A 7 kg servo rotor turning at 2000 rpm has to be balanced in two planes, and neither its magnets nor its laminations may be drilled. Give it metal that can be, one piece at each end of the core.

The piece sits on the shaft's knurled seat, 45.08 mm across, against the core's end face. The magnets there lie between 46.5 and 51 mm from the axis at their thickest. They are glued down, and a glass-fibre band 0.3 mm thick, wound round them, keeps them from flying outward; along the shaft only glue and the band's resin hold them. Outside the rotor the winding's lacing begins at 53.8 mm radius. Along the shaft there are 8 mm of seat beyond the core at the rear; at the front a shaft collar, 50 mm across, stands 6 mm from the core. The rotor may reach 100 °C. Don't give the magnets' flux a short way round at their ends. 10,000 a year.

Steel would bridge the magnets' ends, so the ring is aluminium, 6061, turned from tube and parted off. It also drills cleanly on the balancing machine.

At 100 mm across it clears the lacing by nearly 4 mm and covers most of each magnet's end, so a magnet whose glue fails cannot creep out along the shaft. At 6 mm thick it fills the gap to the collar and takes useful holes: one of 6 mm at 46 mm radius, drilled from the face away from the core until the drill's point is 5 mm deep, removes 0.29 g, or about 13 g mm. The point is 1.8 mm long and must go no deeper: 1 mm of ring is left between it and the core.

The bore is 45 mm and pressed on the knurl, 0.08 mm tight. At 100 °C aluminium outgrows the steel shaft by about 0.04 mm here, so half of the grip remains. All four edges have 0.5 mm chamfers. They lead the ring onto its seat, and it can go on either way round.

CAD program (CadQuery, mm):

```python
"""Balance ring. Its rim is drilled to balance the rotor."""

import cadquery as cq

ROTOR_BORE = 45
BALANCE_D, BALANCE_T = 100, 6

result = (
    cq.Workplane("XY")
    .circle(BALANCE_D / 2)
    .circle(ROTOR_BORE / 2)
    .extrude(BALANCE_T)
    .faces("<Z or >Z")
    .edges()
    .chamfer(0.5)
)
```
